What we need is the cutting blade for a robotic lawn mower with a 300 mm cut. It turns at 4,000 rpm about a vertical axis inside a shield with a 316 mm bore.

It hangs under a hub with a 16 mm centring spigot and a flat flange 56 mm across, held by two M5 screws on a 42 mm circle. The motor gives 0.155 N m.

The blade has to stop within 2 s. The brake takes about 1.6 s for a total inertia of 0.0007 kg m², and the time grows in proportion; hub and rotor already use 0.00015 of that. Expect wet grass, twigs and the odd stone. Customers fit it themselves and should get long use from it. We make 20,000 mowers a year, one blade in each.

Inertia rules the outline. A parallel bar 36 mm wide and 1.5 thick, with its edges ground alike, has about 0.00086 kg m²; with hub and rotor it would need 2.3 s to stop. So the arms taper from 36 mm at the root to 17, and widen to 24 only along the cutting edges, from a radius of 92 mm. That gives about 0.00055 and 1.6 s.

At the waist the outer part of an arm, 16 g at a radius of 116 mm, pulls with 0.016 × 419² × 0.116 = 330 N. On 17 × 1.5 mm that is 13 MPa, so the thin sheet is ample for the spin.

Stainless 420 resists wet grass and can be hardened. The blank is stamped with its holes, hardened, then ground at 25 degrees on all four edges. When one pair is dull, the customer turns the blade over. The tips clear the shield by 8 mm.

CAD program (CadQuery, mm):

```python
"""Blade. All four edges are ground, so that it cuts whichever way up it is fitted."""

import math
import cadquery as cq

BLADE_R = 150
BLADE_T = 1.5
BLADE_EDGE = 92
BLADE_BEVEL = 25
BLADE_ROOT, BLADE_WAIST, BLADE_W = 36, 17, 24  # a light blade: with hub and rotor 0.0007 kg m2, which the brake stops in 1.6 s
BLADE_PCD = 42
BLADE_PILOT = 16


def slope(degrees):
    return math.tan(math.radians(degrees))


def across(points, x0, x1):
    """A section of (y, z) points, extruded from x0 to x1."""
    return cq.Workplane("YZ").workplane(offset=x0).polyline(points).close().extrude(x1 - x0)


BLADE_SCREWS = [(BLADE_PCD / 2, 0), (-BLADE_PCD / 2, 0)]


def blade_outline():
    """Corners (x, y, radius) of the two arms. The cutting edges stand proud of the waist."""
    tip = math.floor(math.sqrt(BLADE_R ** 2 - BLADE_W ** 2 / 4) * 2) / 2
    side = [(BLADE_PCD / 2 + 7, BLADE_ROOT / 2, 30), (BLADE_EDGE - 10, BLADE_WAIST / 2, 10), (BLADE_EDGE, BLADE_W / 2, 1), (tip, BLADE_W / 2, 1)]
    arm = [*[(x, -y, r) for x, y, r in side], *side[::-1]]
    return [(s * x, s * y, r) for s in (1, -1) for x, y, r in arm]


corners, run = blade_outline(), BLADE_T / slope(BLADE_BEVEL)
blade = (
    cq.Workplane("XY")
    .polyline([c[:2] for c in corners]).close()
    .moveTo(0, 0).circle(BLADE_PILOT / 2 + 0.1)
    .pushPoints(BLADE_SCREWS).circle(2.7)
    .extrude(BLADE_T)
)
for radius in (30, 10, 1):
    places = [(x, y) for x, y, r in corners if r == radius]
    blade = (
        blade.edges("|Z")
        .filter(lambda e: any(math.dist((e.Center().x, e.Center().y), p) < 0.01 for p in places))
        .fillet(radius)
    )

for s in (1, -1):
    bevel = across([(s * BLADE_W / 2, 0), (s * BLADE_W / 2, BLADE_T), (s * (BLADE_W / 2 - run), BLADE_T)], BLADE_EDGE - 10, BLADE_R + 2)
    blade = blade.cut(bevel).cut(bevel.rotate((0, 0, 0), (0, 0, 1), 180))

result = blade
```
